- What it does: a bright ornament round the loudspeaker grille on the right side of a cleaning robot. It also hides two cover screws.
- Datum: centre of the grille, on the cover's flat outer face; directions are rearward and up.
- The flat is round, 94 mm in diameter, with a wing in the same plane that reaches 72 mm to the rear and 59 mm up.
- The grille is 56 mm across and must stay open.
- The screws to be hidden lie in wells about 9 mm wide, 36.5 mm above and below the centre.
- Fixing points in the cover: four posts for 2.9 mm thread-forming screws on a 34 mm radius, at 45 degrees to the vertical. Heads are 5.5 mm across and 2.4 high, and must not stand proud.
- Wiped with household cleaners; no load. 1,500 a year.

A ring does both jobs. Its 56 mm opening leaves the grille free, and its 90 mm outside covers the two wells, which end 41 mm from the centre.

A metallic look on a light, unloaded piece suggests plated plastic. I choose ABS because it takes chrome well, and mould it.

The ring is 6 mm high at two rims, with a trough 3 mm deep between them. The trough keeps the section thin and gives the chrome edges to catch light. Four round pads cross it at the fixing points. Each has a recess 3 mm deep, so the 2.4 mm screw head sits below the rim. A groove in the back thins the outer rim.

A flat fin, 3.5 mm thick, grows from the ring and reaches 65 mm rearward and 54 up, so it stays inside the cover's wing. It makes the piece handed.

The front edges of ring, pads and fin are rounded to 0.5 mm, because chrome builds up on sharp edges and turns rough. The corners where the pads meet the rims are rounded to 1 mm, so that the rounded edge runs on round the trough without a break.

The part in FreeCAD (millimetres):

```python
"""Right badge: x points forward, y up and z out of the cover. It is drawn as the left one, with x rearward, and then mirrored."""

import math
import FreeCAD as App
import Part
from FreeCAD import Vector

CLEAR = {2.5: 2.9, 2.9: 3.3, 3: 3.4, 3.5: 3.9, 4: 4.5, 4.8: 5.3, 5: 5.5, 6: 6.6}  # clearance hole for each screw
X, Z = Vector(1, 0, 0), Vector(0, 0, 1)
BADGE_D = 90
BADGE_T = 6
GRILLE_D = 56
BADGE_BOLTS = 34
BADGE_FIN = [(9, 36), (22, 54, 1.5), (65, 54, 1.5), (42, 2)]
EDGE_R = 0.5  # front edges, for the chrome


def ring_of(radius, count, start=0):
    return [(radius * math.cos(a), radius * math.sin(a)) for k in range(count) for a in [math.radians(start + 360 * k / count)]]


def outline(corners, z, inset=0):
    """The turns (start, middle, end, centre, angle) at clockwise, convex corners (x, y, radius), moved inward by inset."""
    pts = [Vector(c[0], c[1], z) for c in corners]
    turns = []
    for k, c in enumerate(corners):
        a = (pts[k] - pts[k - 1]).normalize()
        b = (pts[(k + 1) % len(pts)] - pts[k]).normalize()
        at = pts[k] - Z.cross(a + b) * (inset / (1 + a.dot(b)))
        r = c[2] - inset if len(c) > 2 else 0
        half = a.getAngle(b) / 2
        inward = (b - a).normalize()
        turns.append((
            at - a * (r * math.tan(half)),
            at + inward * (r * (1 / math.cos(half) - 1)),
            at + b * (r * math.tan(half)),
            at + inward * (r / math.cos(half)),
            math.degrees(2 * half) if r else 0,
        ))
    return turns


def flat(turns):
    """A flat face within an outline."""
    edges = []
    for (start, middle, end, centre, angle), after in zip(turns, turns[1:] + turns[:1]):
        if angle:
            edges.append(Part.Arc(start, middle, end).toShape())
        edges.append(Part.makeLine(end, after[0]))
    return Part.Face(Part.Wire(edges))


def tapered(corners, height, inset):
    """A body from z = 0 up to height, where its outline is moved inward by inset."""
    low, high = outline(corners, 0), outline(corners, height, inset)
    faces = [flat(low), flat(high)]
    for k in range(len(corners)):
        after = (k + 1) % len(corners)
        start, middle, end, centre, angle = low[k]
        faces.append(Part.Face(Part.makePolygon([end, low[after][0], high[after][0], high[k][2], end])))
        if angle:
            faces.append(Part.makeLine(start, high[k][0]).revolve(centre, -Z, angle))
    return Part.Solid(Part.Shell(faces))


def turned(profile):
    """Revolves a profile of (radius, z) about Z."""
    pts = [Vector(x, 0, z) for x, z in profile]
    return Part.Face(Part.makePolygon(pts + pts[:1])).revolve(Vector(0, 0, 0), Z, 360)


def make_badge():
    r, g = BADGE_D / 2, GRILLE_D / 2
    bolts = ring_of(BADGE_BOLTS, 4, 45)
    body = turned([(g, 0), (g + 0.3, BADGE_T), (g + 3, BADGE_T), (g + 3.3, 3), (r - 8.3, 3), (r - 8, BADGE_T), (r - 3.5, BADGE_T), (r, 2.5), (r + 0.05, 0), (r - 2.2, 0), (r - 2.4, 1), (r - 5, 3), (r - 7, 0)])
    body = body.fuse([Part.makeCone(5, 4.8, BADGE_T - 3, Vector(x, y, 3)) for x, y in bolts]).removeSplitter()
    corners = [e for e in body.Edges if 4 < e.CenterOfMass.z < 5 and not isinstance(e.Curve, Part.Line)]
    body = body.makeFillet(1, corners)  # corners between pads and rims

    body = body.cut([Part.makeCone(3.1, 3.3, BADGE_T, Vector(x, y, 3)) for x, y in bolts])
    body = body.cut([Part.makeCylinder(CLEAR[2.9] / 2, 4, Vector(x, y, -1)) for x, y in bolts]).removeSplitter()

    front = [e for e in body.Edges if e.BoundBox.ZMin > BADGE_T - 0.1 or 2.4 < e.CenterOfMass.z < 2.6]
    body = body.makeFillet(EDGE_R, front)  # rims, pads and the foot of the bevel

    fin = tapered(BADGE_FIN, 3.5, 0.4)
    fin = fin.makeFillet(EDGE_R, [e for e in fin.Edges if e.BoundBox.ZMin > 3.4])
    fin = fin.cut(Part.makeCylinder((BADGE_D - 3) / 2, BADGE_T))
    return body.fuse(fin).removeSplitter()


part = make_badge()

result = part.mirror(Vector(0, 0, 0), X)
Part.show(result)
```
